- Job: the fixed, flexing gear of a 101:1 strain wave drive with an open centre.
- Datum: rear face of its clamped rim; distances run ahead.
- Mating ring gear: 202 internal teeth, module 0.25, 30° flanks, 50.6 mm across the tips, from 20.8 to 29.4 mm. It is the output.
- Wave bearing: 49 mm outside, from 21.5 to 28.7 mm. It pushes the teeth out 0.25 mm at two opposite places and turns at up to 3,500 rpm.
- Clamping: between a bearing rim at 2.4 mm and a plate at the datum, both 90 mm outside, by twelve M3 screws on 84 mm. O-rings seal on both faces from 75.5 to 78.5 mm diameter.
- A fixed nose, 47.5 mm across, reaches 19.5 mm into the gear.
- Torque: 52 Nm rated, 107 Nm peak, 191 Nm emergency stop.
- Tooth backlash: about 0.004 mm.
- Runs in grease. 1,000 a year.

A ratio of 101 with 202 teeth outside means 200 here. The gear must bend twice a turn, 117 times a second at full speed, yet carry 191 Nm.

It is a hat with a 0.3 mm wall and a 0.35 mm diaphragm, joined by generous fillets. The wall's shear in an emergency stop is 191 / (2π × 0.02465² × 0.0003) = 167 MPa. The brim is 2.4 mm thick and stays stiff under the screws.

The hat opens more at its mouth than further back, so the teeth sink by 0.01 mm a millimetre toward the mouth to keep contact along the face. Their roots are fully round, R0.09, against fatigue. I estimate 230 MPa of amplitude at peak torque against a limit of 430, still to be proved by a life test.

The 42CrMo4 blank is quenched and tempered before it is turned. The teeth are cut last, on a mandrel, since later hardening would distort them beyond the backlash.

The model, in CadQuery:

```python
"""Flexspline. Fitted, it is sprung oval by one module a side and so meshes; it is drawn round, as it is cut.
The brief's datum, the rear face of the clamped rim, is at z = 28 here, and ahead is toward -z."""

from math import cos, radians, sin, tan
import cadquery as cq

EDGE = 0.3
GEAR_HOLE_D = 3.5
MODULE = 0.25
FLEX_TEETH = 200
PRESSURE_ANGLE = 30
SHIFT = 1
FLEX_BORE, FLEX_WALL, FLEX_BEND, FLEX_TIP_D, FLEX_REAR_TIP_D = 49, 0.3, 1.5, 50.85, 50.65
FLEX_ROOT_R = 0.09
GAP_MOUTH = 0.28
CONING = 0.01       # the hat's wave grows by this a mm toward its mouth, and its teeth sink by as much
GEAR_D, BRIM_BORE, BRIM_PCD, BRIM_SCREWS = 90, 74, 84, 12
GEAR_LENGTH = 29.4
DIAPHRAGM = 0.35
BRIM_Z = 25.6
SHIELD_Z = 28
SPLINE_Z = SHIELD_Z - GEAR_LENGTH
FLEX_Z, TEETH_END_Z, TEETH_RUNOUT = SPLINE_Z + 0.5, 8, 2
CAM_Z = FLEX_Z + 0.2
CAM_W = 7.2
BALLS_Z = CAM_Z + CAM_W / 2


def polar(radius, angle):
    return radius * cos(radians(angle)), radius * sin(radians(angle))


def contour(corners):
    """Points (radius, z) of a turned contour. A corner is (diameter, z), or (diameter, z, chamfer)."""
    points = []
    for k, (d, z, *broken) in enumerate(corners):
        here = cq.Vector(d / 2, z)
        if not broken:
            points.append((here.x, here.y))
            continue
        for other in (corners[k - 1], corners[(k + 1) % len(corners)]):
            point = here + (cq.Vector(other[0] / 2, other[1]) - here).normalized() * broken[0]
            points.append((point.x, point.y))
    return points


def gap_points(teeth, way, root_r, backlash=0):
    """A tooth gap on +x, from mouth to mouth: straight flanks and a round root. It runs inward (way -1) or outward (1)."""
    x, y = polar(MODULE * (teeth / 2 + SHIFT), 90 / teeth)
    y, lean = y + backlash / 2, radians(PRESSURE_ANGLE - way * 90 / teeth)
    centre = x + way * (y / tan(lean) - root_r / sin(lean))
    flank = [(x - way * GAP_MOUTH, y + GAP_MOUTH * tan(lean)), (centre + way * root_r * sin(lean), root_r * cos(lean))]
    return [*((u, -v) for u, v in flank), (centre + way * root_r, 0), *reversed(flank)]


FLEX_D = FLEX_BORE + 2 * FLEX_WALL
FLEXSPLINE = [(FLEX_BORE, FLEX_Z), (FLEX_TIP_D, FLEX_Z, EDGE), (FLEX_TIP_D, BALLS_Z), (FLEX_REAR_TIP_D, TEETH_END_Z),
              (FLEX_D, TEETH_END_Z + TEETH_RUNOUT), (FLEX_D, BRIM_Z), (GEAR_D, BRIM_Z, EDGE), (GEAR_D, SHIELD_Z, EDGE),
              (BRIM_BORE, SHIELD_Z, EDGE), (BRIM_BORE, BRIM_Z + DIAPHRAGM, 1), (FLEX_BORE, BRIM_Z + DIAPHRAGM)]
FLEX_GAP = gap_points(FLEX_TEETH, -1, FLEX_ROOT_R)      # in the plane of the balls

outline = contour(FLEXSPLINE)
half = cq.Sketch().polygon([*outline, outline[0]])
for d, z, radius in ((FLEX_D, BRIM_Z, FLEX_BEND), (FLEX_BORE, BRIM_Z + DIAPHRAGM, FLEX_BEND + FLEX_WALL)):
    half = half.reset().vertices(cq.selectors.NearestToPointSelector((d / 2, z, 0))).fillet(radius)
half = half.reset()
part = cq.Workplane("XZ").placeSketch(half).revolve(360, (0, 0, 0), (0, 1, 0))

brim_holes = (
    cq.Workplane("XY", origin=(0, 0, BRIM_Z))
    .polarArray(BRIM_PCD / 2, 0, 360, BRIM_SCREWS)
    .circle(GEAR_HOLE_D / 2)
    .extrude(SHIELD_Z - BRIM_Z)
)
part = part.cut(brim_holes)

relieved = cq.Plane(origin=(0, 0, BALLS_Z), xDir=(1, 0, -CONING), normal=(CONING, 0, 1))
gap = (
    cq.Workplane(relieved)
    .moveTo(*FLEX_GAP[0])
    .lineTo(*FLEX_GAP[1])
    .threePointArc(FLEX_GAP[2], FLEX_GAP[3])
    .lineTo(*FLEX_GAP[4])
    .close()
    .extrude(TEETH_END_Z + TEETH_RUNOUT - BALLS_Z, both=True)
    .val()
)
gaps = (
    cq.Workplane("XY")
    .polarArray(0, 180 / FLEX_TEETH, 360, FLEX_TEETH)
    .eachpoint(lambda place: gap.moved(place))
)

result = part.cut(gaps)
```
